- Fixed pivot on one side of a robot's wrist. A tilting housing swings on it, and a drive shaft runs through it at up to 6,000 rpm.
- Datum: the wrist's middle plane, z = 0. All is on one axis, in mm.
- Fork cheek: inner face z 33, outer face z 39, bore 54 H7, four M3 threads on a 63 circle. The part goes in from outside.
- Tilting housing: ends at z 32 and swings on a ball bearing of 35 x 47 x 7, whose inner ring ends there.
- Shaft: two ball bearings of 12 x 21 x 5. The inner one starts at z 23.5, beside a bevel gear, and locates the shaft. The outer one ends at z 45 and is pushed outward by a wave spring 1 high.
- Up to 600 N across the axis at the large bearing.
- Grease on the inner side, shop air outside. 800 a year.

Everything here is round and on one axis, and the three bearings must run true to each other. So it is one turned piece of 6061-T6, drilled for its screws.

A 35.01 mm stub takes the large bearing with a light press against a shoulder at z 32. The 53.96 mm pilot centres the part in the cheek's bore with 0.04 to 0.07 mm of play, so the 600 N is carried by the grip of the four M3 screws in the 4 mm flange. Tightened to 1.2 N m, they clamp with about 2,000 N each, which at a friction of 0.15 holds 1,200 N. Should the flange slip, the pilot catches it. The screws also keep the part from tilting: 600 N at 10.5 mm from the flange's face is 6.3 N m, at most 100 N a screw.

The shaft's bearings sit inside the stub and the outer boss. Between them an 18.5 mm bore leaves shoulders 1.25 mm high. The inner seat is 5 mm deep, so that bearing rests on its shoulder and fixes the shaft. The outer seat is 6 mm deep, which leaves the 1 mm for the wave spring.

The stub keeps 7 mm of wall round the inner bearing. The boss at the outer end has 4.5 mm.

CAD program (OpenSCAD, mm):

```openscad
// Bevel carrier.

$fn = 96;

LEAD_IN = 0.5;
SLIP = 0.04;
BEARING_GRIP = 0.01;
BEARING_PLAY = 0.02;
CLEAR_3 = 3.4;
GEAR_5_PILOT = 54;
BEVEL_BACK = 23;
SHIM = 0.5;
BEVEL_BEARING = BEVEL_BACK + SHIM;
BEVEL_WAVE_GAP = 1;

BEARING_5 = [35, 47, 7];
BEARING_6 = [12, 21, 5];
FORK_INNER = 33;
WRIST_PAD = 39;
TILT_HALF = 32;
CARRIER_BOLTS = [63, 4, 3];  // circle, count, thread
CARRIER_END = 45;

stub = (BEARING_5[0] + BEARING_GRIP) / 2;
pilot = (GEAR_5_PILOT - SLIP) / 2;
eps = 0.01;

// Places children on a bolt circle, which straddles the first axis.
module ring(bolts) {
    for (k = [0 : bolts[1] - 1])
        rotate([0, 0, 360 * (k + 0.5) / bolts[1]])
            translate([bolts[0] / 2, 0, 0])
                children();
}

// A solid of revolution through stations [radius, level].
module barrel(stations) {
    rotate_extrude()
        polygon(concat(
            [[0, stations[0][1]]],
            stations,
            [[0, stations[len(stations) - 1][1]]]
        ));
}

// A fitting bore with its lead-in, going down from z = 0.
module seat(diameter, depth) {
    barrel([
        [diameter / 2 + LEAD_IN, eps],
        [diameter / 2 + LEAD_IN, 0],
        [diameter / 2, -LEAD_IN],
        [diameter / 2, -depth]
    ]);
}

module carrier() {
    difference() {
        barrel([
            [stub - LEAD_IN, BEVEL_BEARING],
            [stub, BEVEL_BEARING + LEAD_IN],
            [stub, TILT_HALF],
            [19, TILT_HALF],
            [19, FORK_INNER + 1],
            [pilot - LEAD_IN, FORK_INNER + 1],
            [pilot, FORK_INNER + 1 + LEAD_IN],
            [pilot, WRIST_PAD],
            [35, WRIST_PAD],
            [35, WRIST_PAD + 4],
            [15, WRIST_PAD + 4],
            [15, CARRIER_END]
        ]);

        translate([0, 0, BEVEL_BEARING - eps])
            cylinder(r = 9.25, h = CARRIER_END - BEVEL_BEARING + 2 * eps);

        translate([0, 0, CARRIER_END])
            seat(BEARING_6[1] + BEARING_PLAY / 2, BEARING_6[2] + BEVEL_WAVE_GAP);
        translate([0, 0, BEVEL_BEARING])
            mirror([0, 0, 1])
                seat(BEARING_6[1] + BEARING_PLAY / 2, BEARING_6[2]);

        translate([0, 0, WRIST_PAD - eps])
            ring(CARRIER_BOLTS)
                cylinder(d = CLEAR_3, h = 4 + 2 * eps);
    }
}

carrier();
```
